Two of a toy quadcopter's four rotors turn clockwise seen from above; this is their propeller. Heights are from the motor's top face.
- Shaft: 0.8 mm, tip at 5.4 mm with a 0.15 mm chamfer. A bearing and its collar, 2.4 mm across, stand up to 0.3 mm above the face and must not be touched.
- Guard: a round opening of 16.75 mm radius at 3.4 mm height. The guard spans 1.6 to 5.9 mm, and the blades must stay below its top.
- Thrust: 7 gf in hover, about 11 gf at full throttle. The motor gives 0.4 mN m lasting and 0.6 mN m peak, up to 50,000 rpm.
- Goes on and comes off by hand. The motor is held in its seat by about 40 N and must stay there.
- Can be told from the anticlockwise propeller, and matched to its corners: the frame has a pip under one spoke of each clockwise corner.
- 400,000 a year; our presses fill blades down to 0.6 mm.

Nylon is tough enough for blades that strike things, and moulding gives the twist for nothing. At 50,000 rpm a plain blade sees about ρω²r²/2 = 1130 x 5236² x 0.0158² / 2 = 3.9 MPa, which is little for PA6.

Four blades reach 31.6 mm across, about 0.9 mm inside the guard. The chord is 6.7 mm at 7 mm radius and 3.8 mm at the tip. The angle falls from 30° to 17° over that length, because the tip travels faster. Blades are 0.6 mm thick with a rounded nose and a 0.4 mm trailing edge.

Three crush ribs at 0.74 mm grip the shaft over its last 2.6 mm. I expect about 22 N to pull the hub off, roughly half of what holds the motor. At 0.4 mm radius that carries 8.8 mN m, far above 0.6. The bore ends in a cone that stops on the shaft's tip, leaving 0.3 mm over the bearing.

The hub is cored to a 0.8 mm wall. Pips under two opposite blades mark the hand.

The model, in CadQuery:

```python
"""Propeller CW. Heights are from the underside of its hub, 0.6 mm above the motor's top face; only MOTOR_Z, POD_TOP and PROP_Z are from the frame's underside."""

import math
import cadquery as cq

PIP_AT, PIP_D, PIP_H = 8, 1.2, 0.3  # marks the clockwise propellers and their corners
MOTOR_L = 15
MOTOR_Z = 2.6
SHAFT_D, SHAFT_OUT, SHAFT_CHAMFER = 0.8, 5.4, 0.15
POD_TOP = MOTOR_Z + MOTOR_L
PROP_Z, HUB_R, HUB_H, HUB_DOME, HUB_WALL = 18.2, 3.3, 7.8, 2, 0.8
HUB_HOLE = 0.75
HUB_BORE, HUB_RIB_ARC, HUB_VENT, HUB_BOSS_R = 0.9, 34, 0.45, 1.2
HUB_GUIDE, HUB_GRIP, HUB_GRIP_L = 0.82, 0.74, 2.6  # crush ribs: about 22 N to pull off whatever the bore's scatter, half of what holds the motor in its pod
HUB_SEAT = POD_TOP + SHAFT_OUT - PROP_Z
BLADE_T, BLADE_LAND, BLADE_NOSE, BLADE_CAMBER = 0.6, 0.4, 0.18, 0.25
BLADE = [(1.8, -0.7, 4.9, 2.2, 0.7), (3.3, -1.9, 4.9, 2.2, 0.8), (5, -3.1, 4.8, 2.2, 1), (7, -3.6, 4.7, 2.2, 1.3),
         (9.5, -3.4, 4.3, 2.3, 1.6), (12.5, -2.5, 3.8, 2.3, 1.9), (15.6, -1.2, 3.3, 2.4, 2.2)]  # radius; y, z of the leading and of the trailing edge


def faired(rows, count):
    """Rows at even steps on curves that pass through the given ones and never overshoot them."""
    steps = [math.dist(a, b) for a, b in zip(rows, rows[1:])]
    rates = [[(v - u) / h for u, v in zip(a, b)] for a, b, h in zip(rows, rows[1:], steps)]
    slopes = [rates[0], *([2 * p * q / (p + q) if p * q > 0 else 0 for p, q in zip(a, b)] for a, b in zip(rates, rates[1:])), rates[-1]]
    out = []
    for i in range(count):
        s, k = i * sum(steps) / (count - 1), 0
        while k < len(steps) - 1 and s > steps[k]:
            s, k = s - steps[k], k + 1
        t, h = s / steps[k], steps[k]
        out.append([(1 + 2 * t) * (1 - t) ** 2 * a + t * (1 - t) ** 2 * h * p + t * t * (3 - 2 * t) * b + t * t * (t - 1) * h * q
                    for a, b, p, q in zip(rows[k], rows[k + 1], slopes[k], slopes[k + 1])])
    return out


def turned(points, end=360):
    """A profile of (radius, z) turned about z."""
    return cq.Workplane("XZ").polyline(points).close().revolve(end, (0, 0, 0), (0, 1, 0))


def pip():
    """A dot that stands down from z = 0."""
    return turned([(0, 0.2), (PIP_D / 2 + 0.1, 0.2), (PIP_D / 2 - 0.3, -PIP_H), (0, -PIP_H)])


def add_around(body, part, count):
    """The body with copies of the part at even angles about z."""
    for i in range(count):
        body = body.union(part.rotate((0, 0, 0), (0, 0, 1), i * 360 / count))
    return body


def blade_curve(row, lift):
    """Control points of the blade's section from the leading to the trailing edge: lift 1 its back, -1 its face, 0 the camber line."""
    x, y0, z0, y1, z1 = row
    lead, trail = cq.Vector(x, y0 + BLADE_NOSE, z0), cq.Vector(x, y1, z1)
    normal = cq.Vector(1, 0, 0).cross(trail - lead).normalized()
    land = cq.Vector(0, 0, lift * BLADE_LAND / 2)
    bulge = normal * ((BLADE_CAMBER + lift * (BLADE_T - BLADE_LAND * normal.z) / 2 * 1.2) * (4 / 3))
    return [lead + land, lead + (trail - lead) * 0.2 + land + bulge, lead + (trail - lead) * 0.7 + land + bulge, trail + land]


def blade():
    """Cambered, with a round leading edge."""
    sections = []
    for row in faired(BLADE, 10):
        back, face = blade_curve(row, 1), blade_curve(row, -1)
        tip = (face[0] + back[0]) * 0.5 - cq.Vector(0, BLADE_NOSE, 0)
        nose = cq.Edge.makeThreePointArc(face[0], tip, back[0])
        sections.append(cq.Wire.assembleEdges([cq.Edge.makeBezier(back), cq.Edge.makeLine(back[-1], face[-1]), cq.Edge.makeBezier(face[::-1]), nose]))
    return cq.Workplane(obj=cq.Solid.makeLoft(sections))


def plain_propeller():
    """Clockwise, without its marks."""
    side, inner = HUB_H - HUB_DOME, HUB_R - HUB_WALL
    hub = (
        cq.Workplane("XZ")
        .moveTo(0, 0)
        .lineTo(HUB_R, 0)
        .lineTo(HUB_R, side)
        .threePointArc((HUB_R - 0.25, side + 0.8), (HUB_R - 0.9, HUB_H - 0.65))
        .threePointArc((HUB_R / 2 - 0.2, HUB_H - 0.17), (HUB_HOLE / 2, HUB_H))
        .lineTo(0, HUB_H)
        .close()
        .revolve(360, (0, 0, 0), (0, 1, 0))
    )
    propeller = add_around(hub, blade(), 4)
    # Cored out from below round the shaft's boss
    core = (
        cq.Workplane("XZ")
        .moveTo(HUB_BOSS_R - 0.05, 0)
        .lineTo(inner + 0.05, 0)
        .lineTo(inner - 0.05, side + 0.2)
        .threePointArc((inner - 0.5, side + 0.85), (HUB_BOSS_R + 0.05, side + 1.05))
        .close()
        .revolve(360, (0, 0, 0), (0, 1, 0))
    )
    propeller = propeller.cut(core)
    # The bore ends in a cone that stops on the shaft's tip, so the hub can't be pushed onto the motor
    bore, vent, apex = HUB_BORE / 2, HUB_VENT / 2, HUB_SEAT + SHAFT_D / 2 - SHAFT_CHAMFER
    propeller = propeller.cut(turned([(0, 0), (bore + 0.3, 0), (bore, 0.4), (bore, apex - bore), (vent, apex - vent), (vent, HUB_SEAT + 0.8),
                                      (HUB_HOLE / 2 - 0.03, HUB_SEAT + 1.2), (HUB_HOLE / 2, HUB_H), (0, HUB_H)]))
    # Three narrow ribs in the bore guide the shaft and are crushed by its end; the grooves between them take up the plastic, so the boss isn't split
    guide, grip = HUB_GUIDE / 2, HUB_GRIP / 2
    top = apex - grip
    rib = turned([(guide + 0.2, 0.25), (guide + 0.2, top), (grip, top), (grip, top - HUB_GRIP_L), (guide, top - HUB_GRIP_L - 0.3), (guide, 0.7)], end=HUB_RIB_ARC)
    return add_around(propeller, rib, 3)


def make_propeller_cw():
    face = cq.Edge.makeBezier(blade_curve(min(faired(BLADE, 50), key=lambda row: abs(row[0] - PIP_AT)), -1))
    # A pip under two opposite blades, as under the spokes of its corners
    under = cq.Plane(origin=face.positionAt(0.5), xDir=cq.Vector(1, 0, 0), normal=cq.Vector(1, 0, 0).cross(face.tangentAt(0.5)))
    mark = cq.Workplane(obj=pip().val().moved(under.location))
    return add_around(plain_propeller(), mark, 2)


result = make_propeller_cw()
```
